A thumb button for a folding knife: it sits on the end of a small steel lever and is pressed to let the blade out. 1,000 a year.

Take the lever's top face as z = 0. The lever is 1.2 mm thick there and 3 mm wide, with a 1.5 mm hole, countersunk to 2 mm underneath. The button comes up through an 8.8 mm hole in the handle's cover. The cover's outer face is at z = 1.2 when the button is at rest and at z = 3.4 when it is fully down. The lever tilts by 6.6 degrees over that stroke.

The thumb normally presses with 14 to 28 N; allow 50 N. It must never come loose, must still be felt when fully down, and should stay bright in wet weather without plating.

I make the button 8 mm across, which leaves 0.4 mm all round in the cover's hole for the tilt. It is 4.6 mm high: a 2.4 mm cylindrical side and a 2.2 mm dome. Fully down, it still stands 1.2 mm above the cover, so the thumb can push it to the end of its stroke. The rim is blended at 1.5 mm to be kind to the thumb.

The 1.45 mm shank only locates and holds. The thumb's load goes through the flat underside onto the lever. The shank's end is riveted into the countersink and finishes flush, so nothing sticks out below and there is no thread to work loose. The program draws it as riveted. It is turned straight, 1.45 mm across and 1.5 mm long: the 0.3 mm beyond the lever fills the countersink, and what is left over is dressed off.

Nickel silver is ductile enough to rivet and stays bright unplated. Dome and shank are turned in one chucking from rod, parted off and polished.

CAD program (FreeCAD, mm):

```python
"""Button."""

import math

import FreeCAD as App
import Part
from FreeCAD import Vector

BUTTON_D = 8
BUTTON_SIDE = 2.4
BUTTON_DOME = 2.2
BUTTON_BLEND = 1.5
SHANK_D = 1.45
SHANK_HEAD_D = 2
TOE_H = 0.9
SEAT_H = 2.1


def cap(d, side, dome, blend):
    r = ((d / 2) ** 2 + dome**2) / (2 * dome)
    a = math.asin(d / 2 / r) / 2
    top = side + dome
    rim = Vector(d / 2, 0, side)
    apex = Vector(0, 0, top)
    mid = Vector(r * math.sin(a), 0, top - r + r * math.cos(a))
    profile = Part.Wire(
        [
            Part.makeLine(Vector(0, 0, 0), Vector(d / 2, 0, 0)),
            Part.makeLine(Vector(d / 2, 0, 0), rim),
            Part.Arc(rim, mid, apex).toShape(),
            Part.makeLine(apex, Vector(0, 0, 0)),
        ]
    )
    body = Part.Face(profile).revolve(Vector(0, 0, 0), Vector(0, 0, 1), 360)
    rim_edges = [
        e for e in body.Edges if all(abs(v.Z - side) < 1e-6 for v in e.Vertexes)
    ]
    return body.makeFillet(blend, rim_edges)


def shank(d, head_d, z):
    """The shank as riveted: a rod from z up to 0, with a 90 degree cone, head_d across at z, that narrows upward."""
    cone_h = (head_d - d) / 2
    head = Part.makeCone(head_d / 2, d / 2, cone_h, Vector(0, 0, z))
    rod = Part.makeCylinder(d / 2, -z - cone_h, Vector(0, 0, z + cone_h))
    return head.fuse(rod)


button = cap(BUTTON_D, BUTTON_SIDE, BUTTON_DOME, BUTTON_BLEND).fuse(
    shank(SHANK_D, SHANK_HEAD_D, TOE_H - SEAT_H)
)

result = button
Part.show(result)
```
